Design the lid of a fireplace casing, 1,500 a year. Measure x from the centre and y back from the casing front; the lid's upper face is at z = 944.

Below it, the walls' outer faces lie at x = ±436 and y = 556, with 45° corners from (±436, 409.6) to (±289.6, 556). They take 4.8 mm screws 13 mm below the lid's face: y = 41, 206 and 372; 74 mm either side of each corner's middle; x = 0 and ±260 at the back. A front panel of 1 mm, its face at y = 0, laps over the lid, with 4.8 mm screws at y = 19, x = 0, ±178 and ±387.

A flue of 162 mm diameter at 400 °C ends just below the lid at y = 377; its 178 mm gasket passes through. Round it, a chimney plate is screwed on a 204 mm square into a separate stiffener below, which takes its 400 N; it is spot-welded to the lid's underside and runs from y = 4 to 552. Standoffs take 3.5 mm screws at y = 49, x = ±243 and ±323. Installers may open 210 mm duct ports at (±260, 267); until then these stay closed. A mineral fibre blanket lies below them on the inner jacket, and holds back its warm air. Each duct collar has three screws on a 220 mm circle.

With the chimney's weight on the stiffener, the lid only has to close the casing, locate things and pass the load from the stiffener's ends to the walls. Galvanised steel of 1 mm, laser-cut and folded, is enough. Six 25 mm flanges point down, five outside the walls and one behind the front panel, with open corners and 5.3 mm clearance holes for the wall screws.

The flue hole is 186 mm across, which keeps the sheet 12 mm clear of the hot pipe. The chimney screws get clearance holes, so that they pull on the stiffener below and not on this thin sheet.

The duct ports are cut as knockouts: a 3 mm slit just inside each 210 mm circle, broken by three 4 mm bridges. An installer snips three bridges and needs no saw. Until then the slit leaves some 1,900 mm² open at each port, and it is the blanket below that keeps the warm air in. The pilots for each collar are already there, 5 mm outside the slit. Pilots of 3.6 mm take the front panel's screws, and pilots of 2.6 mm the standoffs'.

The model, in CadQuery:

```python
"""Top, drawn upside down: its upper face lies on z = 0, and the flanges point to +z."""

import cadquery as cq

WIDTH, DEPTH, CORNER = 874, 557, 147
SHEET = 1
RIM, RIM_SCREW = 25, 13  # flange height, and its screws from the fold
RIM_SIDE_Y, RIM_CORNER_U, RIM_BACK_X = (41, 206, 372), (-74, 74), (-260, 0, 260)
LID_SCREW_X = (-387, -178, 0, 178, 387)
LID_SCREW_Y = 19
GRAVITY_X, GRAVITY_Y, GRAVITY_D = 260, 267, 210  # for 8 in ducts
SLIT, BRIDGE = 3, 4  # knockouts
VEE_SCREWS = 80
STANDOFF_X = 283
STANDOFF_Y = 49
FLUE_Y = 377
FLUE_HOLE = 186
ANCHOR_PITCH = 204
CLEAR = 5.3
PILOT = 3.6
SMALL_PILOT = 2.6
UP = cq.Vector(0, 0, 1)

HALF = WIDTH / 2


def inset(points, by):
    """A closed outline moved to its left."""
    corners = [cq.Vector(*p) for p in points]
    left = [UP.cross(b - a).normalized() for a, b in zip(corners, corners[1:] + corners[:1])]
    return [c + (a + b) * (by / (1 + a.dot(b))) for c, a, b in zip(corners, left[-1:] + left, left)]


def flange(a, b, height, t):
    """Folds a flange up from a plate on z = 0, which lies to the left of the line a-b."""
    run = b - a
    return (
        cq.Workplane(cq.Plane(origin=b, xDir=run.cross(UP), normal=run * -1))
        .moveTo(-3 * t, 0)
        .lineTo(-2 * t, 0)
        .tangentArcPoint((0, 2 * t), relative=False)
        .lineTo(0, height)
        .lineTo(-t, height)
        .lineTo(-t, 2 * t)
        .tangentArcPoint((-2 * t, t), relative=False)
        .lineTo(-3 * t, t)
        .close()
        .extrude(run.Length)
    )


def pan(outline, height, t):
    """A plate with a flange on each edge and open corners."""
    flat = inset(outline, 2 * t)
    body = cq.Workplane("XY").polyline(flat).close().extrude(t)
    for a, b in zip(flat, flat[1:] + flat[:1]):
        along = (b - a).normalized() * t
        out = along.cross(UP) * 2
        body = body.union(flange(a + out + along, b + out - along, height, t))
    return body


def knockout(d):
    """Slits around a disc that hangs on three bridges."""
    bridges = (
        cq.Workplane("XY")
        .workplane(offset=-SHEET)
        .polarArray(d / 2, 90, 360, 3)
        .rect(4 * SLIT, BRIDGE)
        .extrude(3 * SHEET)
    )
    return (
        cq.Workplane("XY")
        .workplane(offset=-SHEET)
        .circle(d / 2)
        .circle(d / 2 - SLIT)
        .extrude(3 * SHEET)
        .cut(bridges)
    )


top = pan(
    [
        (HALF, SHEET),
        (HALF, DEPTH - CORNER),
        (HALF - CORNER, DEPTH),
        (CORNER - HALF, DEPTH),
        (-HALF, DEPTH - CORNER),
        (-HALF, SHEET),
    ],
    RIM,
    SHEET,
)

# duct knockouts and their screws
for x in (-GRAVITY_X, GRAVITY_X):
    top = top.cut(knockout(GRAVITY_D).translate((x, GRAVITY_Y, 0)))
    top = (
        top.copyWorkplane(cq.Workplane("XY", origin=(x, GRAVITY_Y, SHEET)))
        .polarArray(GRAVITY_D / 2 + 5, 30, 360, 3)
        .hole(PILOT)
    )

# flue, anchor, lid and standoff holes
top = (
    top.copyWorkplane(cq.Workplane("XY", origin=(0, 0, SHEET)))
    .pushPoints([(0, FLUE_Y)])
    .hole(FLUE_HOLE)
    .pushPoints([(x, FLUE_Y + y) for x in (-ANCHOR_PITCH / 2, ANCHOR_PITCH / 2)
                 for y in (-ANCHOR_PITCH / 2, ANCHOR_PITCH / 2)])
    .hole(CLEAR)
    .pushPoints([(x, LID_SCREW_Y) for x in LID_SCREW_X])
    .hole(PILOT)
    .pushPoints([(x + dx, STANDOFF_Y) for x in (-STANDOFF_X, STANDOFF_X)
                 for dx in (-VEE_SCREWS / 2, VEE_SCREWS / 2)])
    .hole(SMALL_PILOT)
)

# rim screws
side_screws = (
    cq.Workplane("YZ")
    .pushPoints([(y, RIM_SCREW) for y in RIM_SIDE_Y])
    .circle(CLEAR / 2)
    .extrude(HALF + SHEET, both=True)
)
corner_screws = (
    cq.Workplane(
        cq.Plane(
            origin=(HALF - CORNER / 2, DEPTH - CORNER / 2, 0),
            xDir=(-1, 1, 0),
            normal=(1, 1, 0),
        )
    )
    .pushPoints([(u, RIM_SCREW) for u in RIM_CORNER_U])
    .circle(CLEAR / 2)
    .extrude(6, both=True)
)
back_screws = (
    cq.Workplane("XZ", origin=(0, DEPTH, 0))
    .pushPoints([(x, RIM_SCREW) for x in RIM_BACK_X])
    .circle(CLEAR / 2)
    .extrude(6, both=True)
)
top = (
    top.cut(side_screws)
    .cut(corner_screws)
    .cut(corner_screws.mirror("YZ"))
    .cut(back_screws)
)

result = top
```
